A toy robot needs a face: a flat front for its head, printed with eyes, that staff can pull off to reach the electronics. The datum is the middle of its lower edge, seen from the front.

Interfaces:
- The head's box behind it is 64 mm wide and 54 mm high, and starts at the lower edge.
- Each side wall has a tab 3 mm high, 3 mm thick and 3 mm long, 30.5 mm from the middle and 31.5 mm up.
- The head's floor, 3 mm thick, lies level with the lower edge. It has two tabs, 3.5 mm wide and 3 mm long, 7 mm to each side.
- A microphone, 9.7 mm across, sits just behind the face, 12 mm to the left and 29.5 mm up.

Limits and use:
- 65 mm to each side of the middle.
- It should have ears, and no sharp corners at the top.
- Held without glue or screws. Indoor use, 5,000 a year.

A flat, printed front with tabs 3 mm long asks for 3 mm plywood. The laser cuts its curved outline as easily as a straight one.

The main panel is 80 x 57.5 mm, so it hides the box with 8 mm to spare at each side and 3.5 mm above. The upper corners have a radius of 15 mm, the lower ones 8.5 mm. Stepped ears widen it to 99 mm, well inside the limit.

Four slots hold it, with nibs that bite 0.2 mm at their ends. The two upper ones are 2.92 mm across the tab's thickness. That grips by hand pressure and still lets the face be pulled off. The two lower slots are open at the edge, because the floor's tabs lie level with it.

Three 1.5 mm holes in a close triangle let sound reach the microphone. They leave 1.4 mm of wood between them, and no finger fits through.

CAD program (CadQuery, mm):

```python
"""Face plate."""

import cadquery as cq

T = 3  # slots and stacks follow the sheet, as measured for each batch
PRESS = 0.08  # a slot is this much narrower than the sheet
NIB_R, NIB_H, NIB_BITE = 0.8, 0.3, 0.2  # a crush nib at each end of a slot holds the tab, however the cut scatters
WIDTH = 80
CHEST_H = 64
CHEST_Z = 54
RIM = 3  # on the body below the head, the front stands this far proud of the body's own box
INNER_H = CHEST_H - 2 * RIM - 2 * T
ROOF_UNDER = CHEST_Z + INNER_H / 2
ROOF_TOP = ROOF_UNDER + T
HEAD_Z = ROOF_TOP + 3 * T
FACE_H, FACE_TOP_R, FACE_LOW_R = 57.5, 15, 8.5
EAR_Z, EAR, EAR_CAP, EAR_BEVEL = 120.5, (6, 20), (9.5, 14), (2.5, 1)  # reach and height
HEAD_X = 32
EYE_TAB_Z, CHIN_TAB, CHIN_TAB_X = 123.5, 3.5, 7
MIC_X, MIC_Z, MIC_HOLE_D, MIC_HOLE_R, MIC_HOLE_TURN = -12, 121.5, 1.5, 1.7, 5


def slot(width, open_side=0):
    """The slot for a tab of that width, along x, with a nib at each end. At an edge it opens toward +y (1) or -y (-1)."""
    nibs = (
        cq.Workplane("XY")
        .rarray(width + 2 * (NIB_R - NIB_BITE), 1, 2, 1)
        .circle(NIB_R)
        .extrude(T)
    )
    return (
        cq.Workplane("XY")
        .center(0, open_side * T / 4)
        .rect(width + 2 * NIB_H, T - PRESS + abs(open_side) * T / 2)
        .extrude(T)
        .cut(nibs)
    )


def head_panel():
    """The face's outline without its ears, and its four slots. Origin: middle of the lower edge."""
    panel = (
        cq.Workplane("XY")
        .center(0, FACE_H / 2)
        .rect(WIDTH, FACE_H)
        .extrude(T)
        .edges("|Z and >Y")
        .fillet(FACE_TOP_R)
        .edges("|Z and <Y")
        .fillet(FACE_LOW_R)
    )
    eye_slot = slot(T).rotate((0, 0, 0), (0, 0, 1), 90)
    chin_slot = slot(CHIN_TAB, -1)
    for side in (-1, 1):
        panel = panel.cut(eye_slot.translate((side * (HEAD_X - T / 2), EYE_TAB_Z - HEAD_Z, 0)))
        panel = panel.cut(chin_slot.translate((side * CHIN_TAB_X, T / 2, 0)))
    return panel


(reach, high), (cap_reach, cap_high), (run, drop) = EAR, EAR_CAP, EAR_BEVEL
ear = [(0, high / 2), (reach - run, high / 2), (reach, high / 2 - drop), (reach, cap_high / 2), (cap_reach, cap_high / 2)]
ear = [(WIDTH / 2 + x, EAR_Z - HEAD_Z + y) for x, y in [(x, -y) for x, y in ear] + ear[::-1]]
ear_plate = cq.Workplane("XY").polyline(ear).close().extrude(T)
mic_holes = (
    cq.Workplane("XY")
    .center(MIC_X, MIC_Z - HEAD_Z)
    .polarArray(MIC_HOLE_R, MIC_HOLE_TURN, 360, 3)
    .circle(MIC_HOLE_D / 2)
    .extrude(T)
)

result = head_panel().union(ear_plate).union(ear_plate.mirror("YZ")).cut(mic_holes)
```
